In a servo driver, a board at 311 V stands 14 mm off an earthed aluminium wall. A bent lead or a loose strand must not bridge that gap, so the wall needs an insulating cover. Millimetres, y back and z up from the driver's front bottom corner.
- Wall: y = 22.5 to 170.5, z = 2.4 to 200.6.
- Left bare, because power parts are cooled there, are raised pads (width x height at the foot): 24 x 46.4 at (75, 56); 27 x 37 at (65, 118); 26 x 102 at (145, 80). So is a pad for a heat sensor: 9 x 9 at (98, 56).
- Posts, 7.4 across: (30, 21), (95, 21), (30, 141), (95, 141), (160, 21), (30, 190), (120, 153).
- Below z = 13.5 lie an earth boss and a cable slot, to stay free.
- Above z = 197.9 ribs of the plastic case stand on the wall, and behind y = 168.4 the case's back wall comes within 0.2 mm of it.
- Wall up to 85 °C; must not feed a flame.
- 20,000 a year.

The wall is flat between its pads, so a flat sheet covers it: 0.25 mm polycarbonate of V0 grade with an adhesive back, cut on a steel-rule die. It needs no screws and takes only its own thickness from the 14 mm gap.

The outline runs from y = 22.8 to 167.2 and from z = 13.8 to 197.2. The lower edge is straight and passes just above the earth boss and the cable slot, which saves two cut-outs. The upper edge stops 0.7 mm short of the case's ribs, and the rear edge 1.2 mm short of its back wall.

Four windows clear the pads by 0.5 mm on each side. The film therefore never creeps under a power part, where it would block the heat. The seven post holes are 8 mm, 0.3 mm clear all round, and the posts guide the film as it is laid down.

The narrowest strips between openings are a few millimetres wide, enough for the film to be peeled and placed in one piece.

The model, in CadQuery:

```python
"""Insulating film, drawn flat: x here is the driver's y, y is its z, and z = 0 is the face that sticks to the wall."""

import cadquery as cq

DEEP = 170.5
HIGH = 203
SINK_FRONT = 22.5
SPACER_POSTS = [(30, 21), (95, 21), (30, 141), (95, 141)]
SCREW_POSTS = [(160, 21), (30, 190), (120, 153)]
MODULE_AT = (75, 56)
MODULE = (22, 44.4, 5.4)
BRIDGE_AT = (65, 118)
BRIDGE = (25, 35, 5.5)
RESISTOR_AT = (145, 80)
RESISTOR = (24, 100, 6)
SENSOR_AT = (98, 56)
SENSOR = (7, 7, 0.8)

PADS = [(MODULE_AT, MODULE), (BRIDGE_AT, BRIDGE), (RESISTOR_AT, RESISTOR), (SENSOR_AT, SENSOR)]

FILM_T, FILM_HOLE, FILM_HOLES = 0.25, 8, SPACER_POSTS + SCREW_POSTS
FILM_OUTLINE = ((SINK_FRONT + 0.3, DEEP - 3.3), (13.8, HIGH - 5.8))

(y0, y1), (z0, z1) = FILM_OUTLINE
film = cq.Workplane("XY").box(y1 - y0, z1 - z0, FILM_T, centered=False).translate((y0, z0, 0))

for (y, z), (w, h, _) in PADS:
    film = film.cut(cq.Workplane("XY").center(y, z).rect(w + 3, h + 3).extrude(FILM_T))

film = film.faces(">Z").workplane(origin=(0, 0, 0)).pushPoints(FILM_HOLES).hole(FILM_HOLE)

result = film
```
